**Job:** hold the gearmotor that turns the ware at a glazing robot's spray place. Forty a year.

**Datum:** the gearmotor's vertical output axis; y points away from the carousel.

**Below:** an 80 mm wide steel tube runs along y, centred on x = 0. The part is welded to it.

**Above:** the gearmotor's case is 120 mm square and 92 mm high, with four through holes for M8 × 100 screws on 90 × 90 mm. Its motor reaches back to y = −210. It weighs 7 kg and reacts with up to 120 N m about its axis.

**Around:** a sheet-metal cover, 292.2 mm wide inside, is held from both sides by M6 screws at y = −190 and y = 80. Inside, it runs from y = −312 to 204. It must come off without disturbing the motor. Washing water runs over all of this.

One rectangle of 12.7 mm S235 plate does both jobs, holding the motor and carrying the cover. It is laser cut, drilled, tapped, and painted once it is welded to the tube.

It is 291.2 mm wide, 1 mm less than the cover's inside, so the sheet sides lie close to its edges and need no brackets. A plate as wide as the cover's inside would jam it: with 0.1 mm of paint on each edge it would be 292.4 mm wide, 0.2 mm too much. At 291.2 mm, 0.4 mm stays free on each side after painting, and the M6 screws draw the sheet sides in. Each long edge has two M6 threads, 13 mm deep, at mid-thickness; a thinner plate would leave little metal round them.

In y it runs from −215 to 105, so the whole gearmotor lies over it.

The four M8 threads go right through. They sit at ±45 mm, just outside the 80 mm tube, so the tap runs out freely. Only 1 mm lies between thread and tube, so the welds along the tube are left out from 30 to 60 mm on either side of the axis, or they would run into the threads. The 100 mm screws leave 8 mm of thread in the plate. At 120 N m each carries 120 / (4 × 0.064) = 470 N sideways, which friction under the case holds.

The model, in CadQuery:

```python
"""Drive plate."""

import cadquery as cq

SHEET = 1.9
PLATE_13 = 12.7
PITCH = {6: 1}
HANDS = (1, -1)  # the plate's +x edge and its -x edge

WORM_BOLTS = (90, 90)
DRIVE_BOX_X1 = 148
DRIVE_BOX_SCREWS = (-190, 80)
DRIVE_BOX_GAP = 0.5  # on each side, for paint and so that the cover slides off
DRIVE_PLATE_HALF = DRIVE_BOX_X1 - SHEET - DRIVE_BOX_GAP
DRIVE_PLATE_Y = (-215, 105)


def tapped(side, d, depth):
    """Tapped holes in one edge of the plate. A blind thread runs out in its core hole."""
    edge = cq.Workplane("YZ", origin=(side * DRIVE_PLATE_HALF, 0, PLATE_13 / 2))
    places = [(y, 0) for y in DRIVE_BOX_SCREWS]
    core = d - PITCH[d]
    thread = edge.pushPoints(places).circle(d / 2).extrude(-side * depth)
    runout = edge.pushPoints(places).circle(core / 2).extrude(-side * (depth + 2 * PITCH[d]))
    return thread.union(runout)


piece = (
    cq.Workplane("XY", origin=(0, sum(DRIVE_PLATE_Y) / 2, 0))
    .box(2 * DRIVE_PLATE_HALF, DRIVE_PLATE_Y[1] - DRIVE_PLATE_Y[0], PLATE_13, centered=(True, True, False))
    .edges("|Z")
    .fillet(10)
)

worm_holes = (
    cq.Workplane("XY", origin=(0, 0, -1))
    .rarray(*WORM_BOLTS, 2, 2)
    .circle(8 / 2)
    .extrude(PLATE_13 + 2)
)
piece = piece.cut(worm_holes)

for side in HANDS:
    piece = piece.cut(tapped(side, 6, 13))

result = piece
```
